Each drive wheel of a serving robot is pressed to the floor by a coil spring. A seat at each end keeps the spring in place.

1. Spring: 36 mm outside, 3 mm wire, between 66 and 98 mm long in use, with 33 to 143 N.
2. One seat sits on a steel arm 4 mm thick, the other under an aluminium deck 6 mm thick. Both have a 6.6 mm hole on the spring's axis. The flat on the arm is 52 mm across.
3. The arm tilts 3.6° either way, some thousand times a day, near guests: no squeak or rattle.
4. The same piece should serve both ends.
5. 480 a year.

Steel on steel would squeak as the arm tilts, so the seat is acetal, turned and tapped on the bar, parted off and faced. At 480 a year no mould is needed.

A 40 mm flange takes the 36 mm spring with 2 mm to spare all round, and fits the arm's 52 mm flat. The pressure is low: 143 N on the end coil's ring of about 310 mm² is 0.5 MPa. The flange is 4 mm thick.

The spigot is 28 mm, 1 mm clear of the coil all round, so the spring can tilt without rubbing. It stands 12 mm into the spring, with a tapered tip that leads the coil on. Two of them fill 24 of the shortest 66 mm and never meet.

An M6 thread runs right through the 16 mm length. An M6 x 20 screw ends flush through the 4 mm arm and 2 mm short through the 6 mm deck, so one piece serves both.

CAD program (CadQuery, mm):

```python
"""Spring seat."""

import cadquery as cq

SEAT_D = 40
SEAT_T = 4
SEAT_SPIGOT = 28
SEAT_L = 16

SEAT_OUTSIDE = [(SEAT_SPIGOT / 2 - 2, SEAT_L), (SEAT_SPIGOT / 2, SEAT_L - 3), (SEAT_SPIGOT / 2, SEAT_T), (SEAT_D / 2, SEAT_T), (SEAT_D / 2, 0)]

seat = (
    cq.Workplane("XZ")
    .polyline([(0, SEAT_L), *SEAT_OUTSIDE, (0, 0)])
    .close()
    .revolve(360, (0, 0, 0), (0, 1, 0))
    .faces(">Z")
    .workplane(origin=(0, 0, SEAT_L))
    .hole(6)
)

result = seat
```
